Ten magnets are bonded round a motor's rotor core, and we want a cap at each end that still holds them if a bond fails. The same cap should fit both ends.

Take the core's end face as zero. The core is 25 mm across on a shaft of 16.04 mm. The magnets end flush with it; over their last 2 mm they are stepped down to 28.3 mm outside. Rivet-like pegs stand 0.2 mm out of the core's face, within 22 mm diameter. The stator's bore is 31 mm. Beyond the core, 2.5 mm of shaft is free at one end, up to a collar 19 mm across, and 3 mm at the other.

Each magnet weighs 5 g, with its centre about 13.7 mm from the axis, and the rotor reaches 6,000 rpm. The cap must not short the magnets' field. We need 4,000 a year.

The cap is a shallow cup, pressed on the shaft with 0.04 mm of interference, whose lip reaches over the stepped magnet ends. Aluminium 6061-T6 doesn't carry the field from pole to pole, and it turns easily from bar.

At 6,000 rpm a magnet pulls outward with 0.005 × 628² × 0.0137 = 27 N, half of it at each end. Ten of them put 135 N on a lip, or 21 N of hoop tension. The lip is 0.8 mm thick and 1.9 mm long, so it sees 14 MPa.

Its outside is 30 mm, which leaves 0.5 mm to the stator. Its bore of 28.4 mm slips over the 28.3 mm step, and it stops 0.1 mm short of the step's end, so the floor seats first.

The floor is 2.5 mm thick, all that the collar leaves. A recess 23 mm across and 0.3 mm deep clears the pegs.

The part in build123d (millimetres):

```python
"""Magnet retainer."""

from build123d import *

ROTOR_D = 30
CORE_BORE = 16
RETAINER_T, RETAINER_LIP, RETAINER_BORE, RETAINER_RECESS = 2.5, 2, 28.4, (23, 0.3)  # the recess clears the pegs on the core's end face


def half_section(corners):
    """(radius, z) points of a closed list of corners, each (diameter, z) or (diameter, z, chamfer)."""
    plain = [Vector(c[0] / 2, c[1]) for c in corners]
    points = []
    for k, (corner, p) in enumerate(zip(corners, plain)):
        beside = (plain[k - 1], plain[(k + 1) % len(plain)])
        points += [p + (q - p).normalized() * corner[2] for q in beside] if len(corner) > 2 else [p]
    return [(p.X, p.Y) for p in points]


def turned(corners):
    """The sketch that is revolved about z for a round piece."""
    with BuildSketch(Plane.XZ) as sketch:
        with BuildLine():
            Polyline(*half_section(corners), close=True)
        make_face()
    return sketch.sketch


RETAINER_TURNED = [(CORE_BORE, -RETAINER_T, 0.3), (ROTOR_D, -RETAINER_T, 0.3), (ROTOR_D, RETAINER_LIP - 0.1), (RETAINER_BORE, RETAINER_LIP - 0.1),
                   (RETAINER_BORE, 0), (RETAINER_RECESS[0], 0), (RETAINER_RECESS[0], -RETAINER_RECESS[1]), (CORE_BORE, -RETAINER_RECESS[1], 0.3)]

with BuildPart() as retainer:
    revolve(turned(RETAINER_TURNED), Axis.Z)

result = retainer.part
```
